A 10 W halogen reflector lamp is clamped by its glass rim between two 42 mm square metal frames on a moving limb, and one of these parts lies on each side of the rim to keep glass off metal. The rim is 35 mm across and 2.5 mm thick, the reflector just behind it measures 31 mm and the clear front glass 29 mm; four spacers, 6 mm across and 4.1 mm long, stand between the frames at (±16, ±16) from the lamp's axis. The frames' openings are 32 mm at the rear and 31 mm in front, and eight pieces are needed a year.

Heat from the halogen lamp decides the material: silicone.

The spacers leave 4.1 - 2.5 = 1.6 mm for two gaskets. Each is cut from 1 mm sheet and is squeezed to 0.8 mm, so the spacers set the pressure on the glass, however hard the screws are tightened.

The 30.6 mm bore is 0.4 mm smaller than the reflector. The rear gasket stretches onto it and centres the lamp. In front, the same bore leaves the 29 mm glass uncovered, so one shape serves both sides. The rim rests on a ring about 2 mm wide.

The outline is the frames' 42 mm square with 3 mm corners. Four 6.1 mm holes fit over the spacers, which keep the gasket in line with the frames. A laser cuts it from sheet without a die.

The part in CadQuery (millimetres):

```python
"""Lamp gasket. Sits on the four spacers and keeps the lamp's glass rim off the metal"""

import cadquery as cq

LAMP_FRAME = 42
LAMP_SCREW = 16
LAMP_CORNER = 3
RUBBER_T = 1
LAMP_GASKET_BORE = 30.6  # stretches onto the reflector
LAMP_SPACER_D = 6
SIGNS = (-1, 1)

LAMP_SCREWS = [(a * LAMP_SCREW, b * LAMP_SCREW) for a in SIGNS for b in SIGNS]

result = (
    cq.Workplane("XY")
    .box(LAMP_FRAME, LAMP_FRAME, RUBBER_T, centered=(True, True, False))
    .edges("|Z")
    .fillet(LAMP_CORNER)
    .faces(">Z")
    .workplane()
    .hole(LAMP_GASKET_BORE)
    .pushPoints(LAMP_SCREWS)
    .hole(LAMP_SPACER_D + 0.1)
)
```
